- Sits where air hoses enter the back of a robot's wrist. It must keep gear grease in while a hose sleeve turns inside it.
- Datum: the outer face of the wrist's plastic cover. The cover is 2 mm thick there, with a 24 mm hole. For draft, the face leans 1.5° from square to the hole's axis.
- Sleeve: smooth acetal, 17.3 mm outside, on the hole's axis. It ends 1 mm outside the cover, with a lead-in of 1.2 mm that starts at 16.5 mm across.
- The sleeve turns at up to 49 rpm, either way, with stops and starts.
- The round housing beside the hole has a flat face 15 mm from the axis; nothing may touch it.
- It goes in last, by hand from outside, over the fitted sleeve, and must stay put when hoses tug.
- 1,500 a year.

Grease and a hand fit point to an elastic part, and NBR stands gear grease. One compression moulding gives holder and seal together.

A groove 1.6 mm wide and 24 mm across takes the edge of the cover's hole. Behind it a 28 mm collar, 1.2 mm thick, is pushed through the hole and springs out, 2 mm a side. In front lies a 42 mm ring, also 1.2 mm thick. One side is cut flat at 14.3 mm from the axis, 0.7 mm clear of the housing.

The groove is narrower than the cover is thick, to pinch it by 0.4 mm. A groove 2 mm wide would not grip, as its floor just fills the hole. Grease could creep past, and the sleeve could drag the grommet round; a turn of 3° would bring a corner of the flat onto the housing.

The bore is 19 mm and does not touch the sleeve. Only a thin lip does: it runs inward as a cone, thinning from 1 mm to 0.8 mm, to a 16.3 mm edge that squeezes the sleeve by 0.5 mm a side on average. Because the cover's face leans, the edge sits 0.14 mm off the sleeve's axis, and the squeeze runs from 0.36 to 0.64 mm. The edge lies at least 5.2 mm behind the cover's face, well past the sleeve's lead-in. It is 0.2 mm smaller across than the start of that lead-in, so a square edge could catch there and fold as it is pushed on. A 0.3 mm bevel on the inner corner opens the lip's mouth to 16.9 mm, which passes over the sleeve's end. At 49 rpm it rubs at only 0.04 m/s, so heat is no concern; wear is to be tested.

The model, in CadQuery:

```python
"""Grommet."""

import cadquery as cq

SEAM = 0.3
COVER_WALL = 2
GROMMET_HOLE, GROMMET_BORE, GROMMET_LIP, GROMMET_RING = 24, 19, (28, 1.2), 42  # its outer ring has a flat beside the round housing
GROMMET_PINCH = 0.4  # its groove is so much narrower than the cover's wall
SEAL_REACH, SEAL_T, SEAL_TIGHT, SEAL_BEVEL = 5.5, 0.8, 1, 0.3  # the grommet's lip on the hose sleeve: its end behind the ring's face, thickness; the bevel leads it onto the sleeve
SLEEVE = 17.5
SLEEVE_FREE = 0.2


def turned(points):
    """Revolves a half section of r, z about Z."""
    return cq.Workplane("XZ").polyline(points).close().revolve(360, (0, 0, 0), (0, 1, 0))


def hoop(inner, outer, z0, z1):
    return [(inner, z0), (outer, z0), (outer, z1), (inner, z1)]


(lip, thick), groove, bore = GROMMET_LIP, COVER_WALL - GROMMET_PINCH, GROMMET_BORE / 2
edge = (SLEEVE - SLEEVE_FREE - SEAL_TIGHT) / 2

grommet = (
    turned([(bore, -groove - thick), (lip / 2, -groove - thick), (lip / 2, 0), (GROMMET_RING / 2, 0), (GROMMET_RING / 2, thick), (bore, thick)])
    .faces("<Z or >Z")
    .edges("%CIRCLE")
    .fillet(1)
)
flat = (
    cq.Workplane("XY")
    .box(2 * GROMMET_RING, GROMMET_RING, GROMMET_RING, centered=(True, False, True))
    .translate((0, -lip / 2 - SEAM - GROMMET_RING, 0))
)
seal = turned([(bore, -groove), (edge, SEAL_BEVEL - SEAL_REACH), (edge + SEAL_BEVEL, -SEAL_REACH), (edge + SEAL_T, -SEAL_REACH), (bore + 1.5 * SEAL_T, -groove)])

result = grommet.cut(flat).cut(turned(hoop(GROMMET_HOLE / 2, lip, -groove, 0))).union(seal)
```
